A rotary hydraulic actuator must not let its vanes rub on the end caps. This ring, one in each cap, takes the load along the shaft. Heights are measured from the cap's outer face.

- Its seat in the cap is 85 mm across, with its floor at 4 mm depth; the upper 2 mm are widened to 95 mm. A 0.5 mm steel shim (65 × 85) lies on the floor. Shims come in steps of 0.05 mm.
- The steel or aluminium face that runs against it lies 1 mm above the cap. Play should be 0.05 to 0.1 mm.
- The shaft is 60 mm. In some actuators it meets the running face in a fillet of 4 mm radius.
- A bearing seal 68 mm across lies below the seat and must not creep out.
- The load is 4.4 kN, from a 400 kg payload and the wrist that holds it. Motion is slow, through 100°, in grease.
- Yearly need: 40.

Thickness follows from the stack: 4 + 1 − 0.5 leaves 4.5 mm, and 0.07 mm of play makes it 4.43. Turning leaves too much scatter for that, so the ring is parted from hollow bar and ground to thickness. The shim takes up what the cap and shaft add.

The bore is 63 mm. That clears the shaft by 1.5 mm all round and still overlaps the 68 mm seal below, which cannot get out. The shaft's fillet would foul a square edge, so the bore has a 3 mm chamfer on the running side. One ring then serves shafts with and without a flange.

About 1,800 mm² of running face is left, and 4.4 kN over it is 2.4 MPa. That is light duty for phosphor bronze in grease, on steel and, at this slow pace, on aluminium too. The outside is 84.7 mm, so the ring drops into its seat by hand.

The model, in CadQuery:

```python
"""Yaw thrust ring. z = 0 is its underside, which lies on the shim, 3.5 below the cap's outer face; the running side is up."""

import cadquery as cq

shaft, thrust, washer = 60, 85, 5
THRUST_PLAY = 0.07
THRUST_SHIM, THRUST_FIT = 0.5, 0.3  # DIN 988 shims under each thrust ring set its play: they are picked at assembly, in steps of 0.05
CAP_GAP = 1


def fillet_washer(inside, outside, thick, relief):
    """Its bore is chamfered at the top, where it lies against a shoulder with a fillet."""
    return (
        cq.Workplane("XY")
        .circle(outside / 2)
        .circle(inside / 2)
        .extrude(thick)
        .faces(">Z")
        .edges(cq.selectors.RadiusNthSelector(0))
        .chamfer(relief)
        .faces(">Z")
        .edges(cq.selectors.RadiusNthSelector(-1))
        .chamfer(0.3)
    )


rotor_fillet = washer - CAP_GAP

result = fillet_washer(shaft + 3, thrust - THRUST_FIT, washer - THRUST_SHIM - THRUST_PLAY, rotor_fillet - 1)
```
